On the side of a camping chair hangs a cloth panel, 290 mm wide. Its lowest 200 mm are free for a zipped bag, and this piece is the bag's front, top and bottom in one. 50,000 a year.

The bag should take a 200 by 140 mm tablet and some clothing, and stand out no more than 70 mm from the panel, so that it doesn't catch people's legs. The panel forms its back. Two separate end pieces are sewn in with 8 mm allowances and follow whatever profile you choose.

The zip is a closed-end coil type, 230 mm long on 22 mm tape, and has to be reached from the seat above. Rain runs down the panel, and the contents weigh up to 2 kg.

One strip of coated polyester that runs over the top, down the face and under the bottom has no seam along its outer corners. It is sewn to the panel along two 10 mm allowances, turned inward at top and bottom.

The bag is 266 mm wide, 186 high and 59 deep, which leaves a margin of panel all round and ample room for the tablet. The top corner is tight, 4 mm, so the top stands out like a shelf and the bag opens wide. The bottom has a 52 mm radius: the load settles against the panel and there is no corner to catch a leg.

The zip's slot is 12 by 230 mm, centred 30 mm below the top, where a seated hand reaches it. The 22 mm tape has 5 mm left on each side for stitching, and 18 mm of cloth remains beyond each end.

Rain that runs down the panel crosses the top and runs down the face, and a bare coil would let it in along all its 230 mm. So a flap of the same cloth, 250 mm wide, covers the whole tape. It is sewn on with a 10 mm lap that ends 15 mm below the top, and hangs 30 mm from there, 4 mm past the tape. Its edges are cut hot, so they don't fray. The slider stands 3 mm off the face and the flap steps out 3.5 mm to clear it, which brings the bag to 63.5 mm from the panel, still under 70. The slider's pull hangs out 11 mm below the flap, where the hand finds it. The seams aren't sealed, so even with the flap the bag is only showerproof.

The model, in CadQuery:

```python
"""Bag front and its rain flap. x runs down the bag, from the lower end of the top corner's curve, 4 below the top;
z points outward, from the middle plane of the face."""

import cadquery as cq

CLOTH = 1  # coated 600D, as modelled
FOLD_R = 1.5
LAP = 10
BAG_H = 186
BAG_W = 266
BAG_D = 59
BAG_R = 52
BAG_TOP_R = 4
ZIP_AT, ZIP_L, ZIP_SLOT = 26, 230, 12
FLAP_AT, FLAP_DROP, FLAP_W = 11, 30, 250  # the rain flap hangs from the lower end of its lap
FLAP_RISE = 3.5  # clears the slider, which stands 3 off the face

MID_X = BAG_H / 2 - BAG_TOP_R
MID_DEPTH = BAG_D - CLOTH


def pouch(width, grow):
    """A rounded block whose skin lies the given distance outside the cloth's middle plane."""
    return (
        cq.Workplane("XY")
        .box(BAG_H + 2 * grow, width, MID_DEPTH + 2 * grow)
        .translate((MID_X, 0, -MID_DEPTH / 2))
        .edges("|Y and <Z").fillet(FOLD_R + grow)
        .edges("|Y and >Z and <X").fillet(BAG_TOP_R + grow)
        .edges("|Y and >Z and >X").fillet(BAG_R + grow)
    )


part = pouch(BAG_W, CLOTH / 2).cut(pouch(BAG_W + 2, -CLOTH / 2))

# the open back, between the seam allowances
part = part.cut(
    cq.Workplane("XY")
    .box(BAG_H - 2 * (FOLD_R + LAP), BAG_W + 2, 2 * CLOTH)
    .translate((MID_X, 0, -MID_DEPTH))
)

# the zip's slot
part = part.cut(
    cq.Workplane("XY").box(ZIP_SLOT, ZIP_L, 2 * CLOTH).translate((ZIP_AT, 0, 0))
)

# the rain flap: sewn flat on the face above the zip, then out over the slider
under = [(FLAP_AT - LAP, 0), (FLAP_AT, 0), (ZIP_AT - ZIP_SLOT / 2, FLAP_RISE), (FLAP_AT + FLAP_DROP, FLAP_RISE)]
part = part.union(
    cq.Workplane("XZ")
    .polyline([(x, z + CLOTH / 2) for x, z in under] + [(x, z + 1.5 * CLOTH) for x, z in reversed(under)])
    .close()
    .extrude(FLAP_W / 2, both=True)
)

result = part
```
